A lift's drive frame has two round end plates whose inner faces are 444 mm apart. A spine joins them on one side, and this part holds them apart and together on the other. On its axis each plate has a 16 mm bore, 2.5 mm deep with a 0.5 mm chamfer at its mouth, and a clearance hole for an M6 screw that reaches 17 mm past the bore's floor. If the lift drives onto its lower stop, the plates are pulled apart with 2,080 N; allow half of that here. A 40 mm circle round the axis is free. It works in dry indoor air, and 120 are needed a year.

The post sets the distance between the plates and carries up to 1,040 N in tension. It is turned from 25 mm aluminium bar, with both shoulders faced 444 mm apart.

A 15.96 mm spigot at each end centres it in the plate's bore. The spigot is 2 mm long in a bore of 2.5 mm, so the shoulder seats and the spigot's end does not. After the chamfers the shoulder bears on a ring about 3.5 mm wide.

Each end is tapped M6, 18 mm deep, for the 16.5 mm of screw that enters it. The weakest section is the spigot round the thread: 1,040 N on 172 mm² is 6 MPa. The 25 mm diameter is therefore chosen for the shoulders, not for strength.

The part in build123d (millimetres):

```python
"""Post."""

from build123d import *

DOWN = (Align.CENTER, Align.CENTER, Align.MAX)
PITCH = {3: 0.5, 4: 0.7, 5: 0.8, 6: 1, 8: 1.25}
THREAD = {3: 8, 4: 10, 5: 12, 6: 16, 8: 20}  # usual depth of a blind thread
RUN_OUT = 2  # pitches of drilled hole under a blind thread
LEAD_IN = 0.5  # chamfer on bores, spigots and rims
PILOT_PLAY = 0.04
BOTTOM_T = 12
BASE_Z = 468
DECK_T = 12  # top plate of the drive
DECK_Z = BASE_Z - DECK_T
FRAME_H = DECK_Z - BOTTOM_T
POST_D = 25
POST_SPIGOT_D = 16
POST_SPIGOT = 2
POST_THREAD = 18


def bore(d, depth, lead_in=0):
    Cylinder(d / 2, depth, align=DOWN, mode=Mode.SUBTRACT)
    if lead_in:
        Cone(d / 2, d / 2 + lead_in, lead_in, align=DOWN, mode=Mode.SUBTRACT)


def tapped(size, depth=None):
    depth = depth or THREAD[size]
    bore(size, depth)
    bore(size - PITCH[size], depth + RUN_OUT * PITCH[size])


def half_section(corners):
    """The half section of a turned piece, from corners (diameter, z) or (diameter, z, chamfer)."""
    with BuildSketch(Plane.XZ) as sketch:
        Polygon(*[(d / 2, z) for d, z, *_ in corners], align=None)
        for d, z, size in (c for c in corners if len(c) == 3):
            chamfer(sketch.vertices().sort_by_distance((d / 2, z, 0))[0], size)
    return sketch.sketch


spigot = POST_SPIGOT_D - PILOT_PLAY
with BuildPart() as post:
    revolve(half_section([(0, -POST_SPIGOT), (spigot, -POST_SPIGOT, LEAD_IN), (spigot, 0), (POST_D, 0, LEAD_IN), (POST_D, FRAME_H, LEAD_IN),
                          (spigot, FRAME_H), (spigot, FRAME_H + POST_SPIGOT, LEAD_IN), (0, FRAME_H + POST_SPIGOT)]), Axis.Z)
    with Locations(Pos(0, 0, FRAME_H + POST_SPIGOT), Location((0, 0, -POST_SPIGOT), (180, 0, 0))):
        tapped(6, POST_THREAD)

result = post.part
```
